A status light glows round the end of a robot arm's last joint. This ring spreads the light and joins the parts around it, which are all bonded to it. Heights are from the top edge of the outer collar.
- Collar: 92 mm outside and 88 mm inside at its top, narrowing inward to 85.6 mm at 8 mm down. A rib inside, 1.2 mm wide and reaching in to 42.8 mm radius, sets the angle. Its moulding gate leaves a mark on the outer edge of its top.
- Lamp: an LED ring, 80 mm outside and 70 mm inside, shines upward; its top is at -4.4 mm.
- Centre face: a disc 76 mm across rests at -2.4 mm and ends at +2.5 mm. Three lugs under it, 4 mm wide and 1.5 mm deep, lie between 36.1 and 37.2 mm radius, the first in line with the rib.
- The ring must carry the face's clamping force to the collar.
- Splashes and wiping. 1,000 a year.

The ring has to scatter light, stand knocks and locate two of its three neighbours, the face and the collar, so it is injection moulded in opal polycarbonate.

Its visible rim runs from 77 mm to 92 mm across and stands 2.5 mm above the collar, level with the face. A wall 2 mm thick drops from the rim to an inward ledge. The ledge's underside lies on the lamp, and its top carries the face. Only the outer 1.5 mm of the lamp's 5 mm width lies under the wall and lights its foot directly; light from the rest reaches the rim only by scattering. A lit sample must show that the rim is bright and even enough before the mould is cut.

A spigot 3 mm long and 1.6 mm thick at its root enters the collar with 0.1 mm a side for the adhesive. It follows the collar's narrowing bore. One 1.5 mm notch in the spigot fits over the rib. Three notches in the ledge, 4.2 mm wide, take the lugs, so face, ring and collar can be bonded without a jig for the angle. Nothing on the ring centres the lamp, so that does need a jig: a cup that fits round both the lamp, 80 mm, and the foot of the wall, 81 mm. The parting line runs round the rim's lower outside edge, 0.4 mm above the collar. It is clear of the top but in sight from the side, so it must be free of flash.

The model, in build123d:

```python
"""Light ring. Z runs up the joint's axis from the joint's output face, so the collar's top edge, the brief's zero, is at z = 118.5; the collar's rib lies on +x.
The joint's sizes below serve only to find the height at which the centre face rests."""

import math
from dataclasses import dataclass
from functools import cache
from build123d import *

BEARING_PRESS = 0.006  # a side, on the inner rings; the outer rings have as much play, so that the wave washer preloads both bearings
BAND = 10
SLEEVE_WALL = 3.5  # the sleeve lies under the band
INDEX_SCREW_AT = -3.25
GAUGE_ANGLE = 180
BAND_STRETCH = 1


@dataclass(frozen=True)
class Seam:
    """A spigot in a sleeve. Its z runs out of the sleeve from the painted edge; the index lies on its +x."""
    r: float
    bore: float
    depth: float
    screws: int
    gauge: str = ""  # a turning seam has a "hole" or a "slot" for the mastering gauge
    gauge_angle: float = GAUGE_ANGLE

    angles = property(lambda s: [360 / s.screws * (k + 0.5) for k in range(s.screws)])
    floor = property(lambda s: BAND - s.depth)
    sleeve_r = property(lambda s: s.r + SLEEVE_WALL)
    deep = property(lambda s: s.floor < INDEX_SCREW_AT)  # deep ones are clocked by a screw, the others by a dowel
    slot_w = property(lambda s: 3.6 if s.deep else 3.1)
    slot_l = property(lambda s: 8 if s.deep else 7.5)
    grip_r = property(lambda s: s.sleeve_r - BAND_STRETCH)


SEAM_14 = Seam(32, 26, 11, 8, "slot")
CREASE = 1.5
HOUSING_WALL = 3
BEARING_LIP = 1.5
WAVE = 1
MOTOR_WALL = 3
STATOR_LEDGE = 1.5
COIL_GAP = 1
SEAL_W = 4
SEAL_SHOULDER = 1
SEAL_BOSS_WALL = 3
HUB_WALL = 1.3
RECESS_GAP = 0.7
PLATE_PILOT = 2
PLATE_LIP = 2.5
BRAKE_H = 12
DISC_PLAY = 0.08  # a side, off the shaft's seat and flats, so that the brake disc floats along them
ENCODER_GAP = 0.5
PILLAR_R = 31.5
PILLARS = (60, 180, 300)
LOWER_PILLAR, TOP_PILLAR, LIGHT_PILLAR, CAP_PILLAR = 18, 8, 20, 55
BOARD_T = 1.6
KEEPER_T = 1.5
CLAMP_TOP = -2.2
CLAMP_H = 5
CLAMP_SCREW_OUT = 1.8
CLAMP_SEAT = 2.5
CABLE_TUBE_WALL = 0.5
TUBE_SEAT_WALL = 1
GUARD_GRIP = 2.5
TIE_H = 5
CAP_WALL = 2
BEARINGS = {6803: (17, 26, 5), 6804: (20, 32, 7), 6805: (25, 37, 7)}


@dataclass(frozen=True)
class Joint:
    """One of the three joint sizes. Its z runs from the output face to the cap; the port lies on its +x."""
    size: int
    r: float
    axis_at: float  # output face to the port's axis
    length: float
    rim_at: float
    rim_slope: float
    cap_edge: float
    cap_screws: tuple
    cap_screw_r: float
    scallop: float
    facets: tuple  # heading, distance from the axis, slope
    seam: Seam
    gear_r: float
    gear_l: float
    bolt_r: float
    bolts: int
    spline_r: float
    spline_w: float
    output_r: float
    flex_r: float
    cam_r: float  # the bore and the width of the size's flexible bearing
    cam_w: float
    stator_r: float
    rotor_r: float
    stack: float
    turns: float
    ribs: tuple
    front: int
    rear: int
    cam_screw: float
    tube_d: float
    shaft_seal_d: float
    tube_seal_d: float
    brake_r: float
    upper_pillar: float
    nest: float = 0  # a long stator is set so much nearer to the brake plate, with its windings in the plate's pocket

    room_r = property(lambda j: j.r - HOUSING_WALL)
    relief_r = property(lambda j: j.band_r - HOUSING_WALL)
    band_r = property(lambda j: j.r - CREASE)
    sleeve_r = property(lambda j: j.stator_r + MOTOR_WALL)
    rib_screw_r = property(lambda j: j.stator_r + 6.5)
    plate_r = property(lambda j: j.room_r - 1.5)
    plate_flat = property(lambda j: j.sleeve_r - 0.5)
    brake_screw_r = property(lambda j: j.brake_r - 3)
    nose_r = property(lambda j: BEARINGS[j.front][0] / 2)
    front_r = property(lambda j: BEARINGS[j.front][1] / 2)
    front_seat_r = property(lambda j: j.front_r + BEARING_PRESS)
    boss_r = property(lambda j: j.shaft_seal_d / 2 + SEAL_BOSS_WALL)
    neck_r = property(lambda j: j.nose_r + 1.5)
    coil_room_r = property(lambda j: j.stator_r - STATOR_LEDGE)
    cam_hub_r = property(lambda j: j.tube_seal_d / 2 + HUB_WALL)
    recess_r = property(lambda j: j.cam_hub_r + RECESS_GAP)
    journal_r = property(lambda j: BEARINGS[j.rear][0] / 2)
    rear_r = property(lambda j: BEARINGS[j.rear][1] / 2)
    disc_bore_r = property(lambda j: j.journal_r - 0.25)
    disc_flat = property(lambda j: j.journal_r - 0.8)
    hub_r = property(lambda j: j.disc_bore_r - DISC_PLAY)
    hub_flat = property(lambda j: j.disc_flat - DISC_PLAY)
    shaft_end_r = property(lambda j: j.journal_r - 1)
    shaft_bore_r = property(lambda j: j.tube_d / 2 + 0.5)
    cam_screw_r = property(lambda j: (j.nose_r + j.shaft_bore_r) / 2)
    tube_r = property(lambda j: j.tube_d / 2)
    tube_bore_r = property(lambda j: j.tube_r - CABLE_TUBE_WALL)
    tube_seat_r = property(lambda j: j.tube_bore_r + TUBE_SEAT_WALL)
    clamp_screw = property(lambda j: Pos(j.tube_r + CLAMP_SCREW_OUT, CLAMP_SEAT, CLAMP_TOP - CLAMP_H / 2) * Rot(-90, 0, 0))
    bolt_angles = property(lambda j: [360 / j.bolts * (k + 0.5) for k in range(j.bolts)])
    # stations along the axis
    seal_at = property(lambda j: j.gear_l + BEARING_LIP - SEAL_SHOULDER - SEAL_W)
    front_at = property(lambda j: j.gear_l + BEARING_LIP + WAVE)
    floor = property(lambda j: j.front_at + BEARINGS[j.front][2])
    stack_at = property(lambda j: j.floor + COIL_GAP + j.turns)
    plate_at = property(lambda j: j.stack_at + j.stack + j.turns + COIL_GAP - j.nest)
    sleeve_top = property(lambda j: j.plate_at + PLATE_PILOT)
    brake_at = property(lambda j: j.plate_at + BEARINGS[j.rear][2] + PLATE_LIP)
    hub_at = property(lambda j: j.brake_at + 2.5)
    encoder_at = property(lambda j: j.brake_at + BRAKE_H + ENCODER_GAP)
    board_at = property(lambda j: j.brake_at + LOWER_PILLAR)
    board_top = property(lambda j: j.board_at + BOARD_T)
    keeper_at = property(lambda j: j.board_top + j.upper_pillar)
    keeper_top = property(lambda j: j.keeper_at + KEEPER_T)
    tube_top = property(lambda j: j.keeper_at + GUARD_GRIP)
    arch = property(lambda j: j.keeper_top + TIE_H)
    cap_seat = property(lambda j: j.keeper_top + TOP_PILLAR if j.cap_screw_r == PILLAR_R else j.brake_at + CAP_PILLAR)
    scallop_at = property(lambda j: j.cap_seat + CAP_WALL)
    rim = property(lambda j: Pos(0, 0, j.rim_at) * Rot(0, -j.rim_slope, 0))
    rim_top = property(lambda j: j.rim_at + j.r * math.tan(math.radians(j.rim_slope)))


J14 = Joint(size=14, r=40, axis_at=56, length=110, rim_at=89, rim_slope=13, cap_edge=3, cap_screws=PILLARS, cap_screw_r=PILLAR_R, scallop=3.5, facets=((90, 27, 30), (270, 27, 30)),
            seam=SEAM_14, gear_r=35, gear_l=24, bolt_r=32, bolts=8, spline_r=25, spline_w=6, output_r=22, flex_r=18, cam_r=12.55, cam_w=6,
            stator_r=25, rotor_r=16, stack=8, turns=4, ribs=(45, 135, 225, 315), front=6804, rear=6803, cam_screw=2, tube_d=12, shaft_seal_d=26, tube_seal_d=22, brake_r=20, upper_pillar=16)
LIGHT_TOP, LIGHT_R, LIGHT_FACE_R, LIGHT_RIM_T = 121, 46, 38, 2.5
LIGHT_SEAT = J14.keeper_top + LIGHT_PILLAR
LIGHT_SPIGOT, LIGHT_SPIGOT_T, LIGHT_PLAY = 3, 1.6, 0.1  # the ring's spigot is glued into the collar
LIGHT_KEY_W, LIGHT_KEY_R = 1.2, 42.8  # a rib in the collar clocks the ring
LIGHT_LUGS = 3
LUG_W = 4
LUG_T = 1.1
HIGH = (Align.CENTER, Align.CENTER, Align.MAX)


def chamfered(corners):
    """The points of an outline whose corners are (r, z), or (r, z, chamfer)."""
    points = []
    for before, here, after in zip([corners[-1], *corners], corners, [*corners[1:], corners[0]]):
        if len(here) == 3:
            for other in (before, after):
                share = here[2] / math.dist(here[:2], other[:2])
                points.append((here[0] + (other[0] - here[0]) * share, here[1] + (other[1] - here[1]) * share))
        else:
            points.append(here[:2])
    return points


def section(*corners, at=Location()):
    """A half section to revolve. A corner is (r, z), (r, z, chamfer) or (r, z, "R", radius)."""
    with BuildSketch(Plane(at * Plane.XZ.location)) as sketch:
        Polygon(*chamfered(corners), align=None)
        for r, z, _, radius in (c for c in corners if len(c) == 4):
            fillet(sketch.vertices().sort_by_distance((r, z, 0))[0], radius)
    return sketch.sketch


COLLAR_TOP = LIGHT_TOP - LIGHT_RIM_T
LIGHT_RING_EDGE = COLLAR_TOP + 0.4  # clears the collar's gate mark
COLLAR_FLARE, COLLAR_FLARE_L = 1.2, 8
LEDGE_R = LIGHT_FACE_R - CAP_WALL


def light_ring_outline():
    """From the rim's underside, over the top, to the foot of the ledge, and back underneath, round the spigot."""
    wall_r, spigot_r, spigot_end = LIGHT_FACE_R + 0.5, LIGHT_R - CAP_WALL - LIGHT_PLAY, COLLAR_TOP - LIGHT_SPIGOT
    return [(LIGHT_R - 1, COLLAR_TOP), (LIGHT_R, LIGHT_RING_EDGE), (LIGHT_R - 0.05, LIGHT_TOP, "R", 1.2), (wall_r + 0.2, LIGHT_TOP), (wall_r, LIGHT_SEAT, "R", 0.5), (LEDGE_R + 0.1, LIGHT_SEAT),
            (LEDGE_R, LIGHT_SEAT - CAP_WALL), (wall_r + CAP_WALL, LIGHT_SEAT - CAP_WALL), (wall_r + CAP_WALL + 0.2, COLLAR_TOP, "R", 0.7), (spigot_r - LIGHT_SPIGOT_T, COLLAR_TOP, "R", 0.7),
            (spigot_r - LIGHT_SPIGOT_T + 0.1, spigot_end), (spigot_r - LIGHT_SPIGOT * COLLAR_FLARE / COLLAR_FLARE_L, spigot_end, 0.3), (spigot_r, COLLAR_TOP)]


@cache
def make_light_ring():
    with BuildPart() as ring:
        revolve(section(*light_ring_outline()), Axis.Z)
        with Locations((LIGHT_KEY_R - 1.2, 0, COLLAR_TOP)):
            Box(2 * CAP_WALL, LIGHT_KEY_W + 3 * LIGHT_PLAY, LIGHT_SPIGOT, align=(Align.MIN, Align.CENTER, Align.MAX), mode=Mode.SUBTRACT)
        with Locations((0, 0, LIGHT_SEAT)), PolarLocations(LEDGE_R, LIGHT_LUGS):
            Box(2 * (LUG_T + 3 * LIGHT_PLAY), LUG_W + 2 * LIGHT_PLAY, CAP_WALL, align=HIGH, mode=Mode.SUBTRACT)
    return ring.part


result = make_light_ring()
```
